Behind the mouth of a toy robot stands a charger board with a micro USB socket. We need the cover between them: it is what one sees in the mouth, and it keeps poked-in objects off live battery terminals.

Datum: the socket's centre on the board's front face; y up, z outward, mm. The board is 32 wide, from y +6 to −20. The socket is 5.4 high, and its lips are 8 x 3. Two lamps at (±1.8, −7) must shine forward, through the body's thin white wall: the mouth is 12.6 wide and open only from y +2 down to −4. The live terminals are a row of pins at y −9, from x −7.8 to +8.5, and stand 1.8 proud of the board.

Rails 29.2 apart hold the board's side edges up to y +3.8, with 1.4 free in front of it. The body's front wall is at z 5.6, stepping in to 5.0 above y +4.5, and comes down over the cover from above at assembly.

The charger chip loses 0.9 W: keep plastic off the board within 7 of the centre line below y −10. 3,000 a year.

This is a shallow box, 28.8 mm wide and 5.4 mm deep, so its face is level with the socket's mouth. It is injection moulded in ABS, black so that the mouth looks dark.

The socket's opening is 8.2 x 3.2 mm, 0.1 mm a side round the lips, which leaves no gap to poke through. An 8 x 3.4 mm window lets the lamps' light out.

Flanges 1.2 mm thick run down both sides to the board's full 32 mm width. They slide into the rails with the board, so the cover needs no screws.

The top is cut to a 45 degree ramp, which leads the descending body wall past the socket and clears its step.

The lower wall is open over 16 mm where it would stand on the warm copper round the chip. The opening stops short of the front skin, so the face stays whole. Walls are 1.2 mm, drafted by 1 degree.

The model, in FreeCAD:

```python
"""Charger shroud."""

import FreeCAD as App
import Part
from FreeCAD import Vector
from math import radians, sqrt, tan

DRAFT = 1
PLAY = 0.1
ROOT = 0.5
LEAD_IN = 0.3
LEAN = tan(radians(DRAFT))
USB_W, USB_H, USB_LONG = 7.5, 2.5, 5.4  # micro USB B receptacle, for a plug of 6.85 x 1.8
USB_FLARE = 0.25
CHARGER_W, CHARGER_ABOVE, CHARGER_BELOW = 32, 6, 20
CHARGE_LAMP_Y = -7
WINDOW_W = 8
WINDOW_H = 3.4
SHROUD_W, SHROUD_BELOW, SHROUD_WALL, SHROUD_RAMP = 28.8, 11.7, 1.2, 3.2
RELIEF_W, RELIEF_DRAFT = 16, 5  # the shroud's lower wall is open above the charger chip


def joined(arcs):
    """A closed wire of arcs, with straight lines between them."""
    edges = []
    for arc, following in zip(arcs, arcs[1:] + arcs[:1]):
        start = arc.valueAt(arc.LastParameter)
        end = following.valueAt(following.FirstParameter)
        edges += [arc, Part.makeLine(start, end)]
    return Part.Wire(edges)


def rounded_outline(x, y, width, length, radius):
    """A rectangle round (x, y) with rounded corners."""
    dx, dy = width / 2 - radius, length / 2 - radius
    corners = [(dx, dy, 0), (-dx, dy, 90), (-dx, -dy, 180), (dx, -dy, 270)]
    return joined([
        Part.makeCircle(radius, Vector(x + cx, y + cy, 0), Vector(0, 0, 1), turn, turn + 90)
        for cx, cy, turn in corners
    ])


def slot_outline(y, width, height):
    """A slot along x, round (0, y)."""
    dx = (width - height) / 2
    return joined([
        Part.makeCircle(height / 2, Vector(dx, y, 0), Vector(0, 0, 1), -90, 90),
        Part.makeCircle(height / 2, Vector(-dx, y, 0), Vector(0, 0, 1), 90, 270),
    ])


def usb_outline(grow=0, lean=0):
    """The socket's outline, grown, then with each side moved in by lean."""
    x = USB_W / 2 + grow - lean
    y = USB_H / 2 + grow - lean
    corner = 0.9 + grow / 2 - (2 - sqrt(2)) * lean
    return Part.makePolygon([
        Vector(x, y, 0),
        Vector(-x, y, 0),
        Vector(-x, -y + corner, 0),
        Vector(-x + corner, -y, 0),
        Vector(x - corner, -y, 0),
        Vector(x, -y + corner, 0),
        Vector(x, y, 0),
    ])


def drafted(plan, high, angle=DRAFT):
    """A plan on z = 0, raised with its sides leaning in; plan(lean) gives its wire, moved in by lean."""
    top = plan(high * tan(radians(angle))).translated(Vector(0, 0, high))
    return Part.makeLoft([plan(0), top], True, True)


def shroud_blank(inset=0):
    """The shroud's box, or the room in it, on the charger board's face; its top is a ramp."""
    def plan(lean):
        return rounded_outline(
            0, (CHARGER_ABOVE - SHROUD_BELOW) / 2,
            SHROUD_W - 2 * (inset + lean),
            CHARGER_ABOVE + SHROUD_BELOW - 2 * (inset + lean),
            SHROUD_WALL + ROOT - inset - lean,
        )

    blank = drafted(plan, USB_LONG - inset)
    # The ramp falls at 45 degrees and would meet z = 0 at this y
    foot = CHARGER_ABOVE - SHROUD_RAMP + USB_LONG - inset * sqrt(2)
    wedge = Part.Face(Part.makePolygon([
        Vector(-SHROUD_W, foot, 0),
        Vector(-SHROUD_W, foot, 2 * USB_LONG),
        Vector(-SHROUD_W, foot - 2 * USB_LONG, 2 * USB_LONG),
        Vector(-SHROUD_W, foot, 0),
    ])).extrude(Vector(2 * SHROUD_W, 0, 0))
    blank = blank.cut(wedge)
    if inset:
        top = max(blank.Faces, key=lambda face: face.CenterOfMass.z)
        blank = blank.makeFillet(ROOT - PLAY, top.Edges)
    return blank


def shroud_relief():
    """The opening in the shroud's lower wall, which keeps it off the warm copper round the charger chip."""
    def plan(lean):
        x = RELIEF_W / 2 - lean
        y = 2 * SHROUD_WALL - lean
        return Part.makePolygon([
            Vector(-x, -SHROUD_BELOW - y, 0),
            Vector(x, -SHROUD_BELOW - y, 0),
            Vector(x, -SHROUD_BELOW + y, 0),
            Vector(-x, -SHROUD_BELOW + y, 0),
            Vector(-x, -SHROUD_BELOW - y, 0),
        ])

    return drafted(plan, USB_LONG - SHROUD_WALL, RELIEF_DRAFT)


def flange(side):
    """The flange on one side, -1 or 1."""
    length = CHARGER_ABOVE + CHARGER_BELOW - 2 * (SHROUD_WALL + ROOT)
    return drafted(
        lambda lean: rounded_outline(
            side * (CHARGER_W / 2 - SHROUD_WALL),
            CHARGER_ABOVE - SHROUD_WALL - ROOT - length / 2,
            2 * SHROUD_WALL - 2 * lean,
            length - 2 * lean,
            ROOT - lean,
        ),
        SHROUD_WALL,
    )


# The black back of the mouth. It fits closely round the charging socket and covers the cell's terminals, so that nothing can be
# poked in; its ramp leads the shell's rim past the socket, and its flanges slide in the rails with the board
shroud = shroud_blank().multiFuse([flange(-1), flange(1)]).removeSplitter()
shroud = shroud.cut(shroud_blank(SHROUD_WALL))
shroud = shroud.cut(shroud_relief())

inside = Vector(0, 0, USB_LONG - SHROUD_WALL)
socket = drafted(lambda lean: usb_outline(USB_FLARE + PLAY + SHROUD_WALL * LEAN, lean), SHROUD_WALL)
lead_in = drafted(lambda lean: usb_outline(USB_FLARE + PLAY + LEAD_IN, lean), 2 * LEAD_IN, 45)
shroud = shroud.cut(socket.translated(inside))
shroud = shroud.cut(lead_in.translated(inside))

# Window of the charge lamps, which glow through the thin white wall under the mouth
window = drafted(lambda lean: slot_outline(CHARGE_LAMP_Y, WINDOW_W - 2 * lean, WINDOW_H - 2 * lean), SHROUD_WALL)
shroud = shroud.cut(window.translated(inside))

result = shroud.removeSplitter()
Part.show(result)
```
